The feed valve of a drum filler sits on the end of a horizontal pipe stub. Design that stub.

Measured from the end of the pipe elbow:
- at 0 it is butt-welded to the elbow, 42.4 mm outside with a 3.2 mm wall;
- at 59 mm lies the valve's end face, with a G1 1/4 female port, 19 mm deep, that takes 16 mm of thread. The valve's bore is 32 mm.

The valve must stand exactly upright, so an 11 mm back nut locks it wherever the thread happens to end. It has to back off far enough to free the valve.

Valve, actuator and full hose bend the stub with about 14 N m. It carries water-based products and oils at up to 6 bar, and no ledge should hold residue. 25 a year.

One end is a weld and the other a thread, with the product flowing through, so I turn the nipple from 316 hollow bar: the weld end first, then the G1 1/4 thread.

It is 75 mm long, 59 to the valve's face plus 16 inside it. The thread is 34 mm long: 16 in the valve, 11 under the nut and 7 to back the nut off.

At the weld the wall matches the elbow, with a 36 mm bore. A bore of 36 would leave only about 1.5 mm under the thread's root, so over the first 12 mm it tapers to 32, the valve's own bore. That leaves 3.5 mm, and no step inside the nipple. At the root, 14 N m on about 3150 mm³ gives 4.4 MPa. Pickling cleans it after welding. The G thread is parallel and doesn't seal by itself, so anaerobic pipe sealant goes on it.

The nipple ends 3 mm short of the port's floor. By itself that leaves a groove 3 mm wide and 5 mm deep all round, which holds residue, so I fill it with a PTFE ring, 32 mm inside like both bores and 38.5 mm outside, to pass the port's thread. The gap changes by up to a pitch, 2.3 mm, with where the thread ends. So the valve is first screwed on dry, and each ring is faced 0.2 mm thicker than the gap measured with the valve upright and the nut tight. It goes into the port before the valve is screwed on with sealant, and the squeeze shuts the product off from the thread.

The part in FreeCAD (millimetres):

```python
"""Inlet nipple."""

import FreeCAD as App
import Part
from FreeCAD import Vector

HEAD_X = -20
LANCE_D = 42.4
LANCE_WALL = 3.2
ELBOW_R = 48
BORE = 32
VALVE_X = -180
VALVE_L = 106
PIPE_THREAD = 41.91
PIPE_THREAD_L = 34
PIPE_IN = 16  # a PTFE ring, faced to fit, fills the rest of the port
NIPPLE_L, NIPPLE_TAPER = HEAD_X - ELBOW_R - VALVE_X - VALVE_L / 2 + PIPE_IN, 12


def half_section(*points):
    """The outline of a turned piece, as (diameter, z)."""
    outline = [Vector(d / 2, 0, z) for d, z in points]
    return Part.Face(Part.makePolygon(outline + outline[:1]))


shoulder = NIPPLE_L - PIPE_THREAD_L
# butt-weld end at z = 0, G1 1/4 at the other
nipple = half_section((LANCE_D - 2 * LANCE_WALL, 0), (LANCE_D, 0), (LANCE_D, shoulder - 1), (PIPE_THREAD, shoulder), (PIPE_THREAD, NIPPLE_L - 1.5),
                      (PIPE_THREAD - 3, NIPPLE_L), (BORE, NIPPLE_L), (BORE, NIPPLE_TAPER)).revolve(Vector(0, 0, 0), Vector(0, 0, 1), 360)

result = nipple
Part.show(result)
```
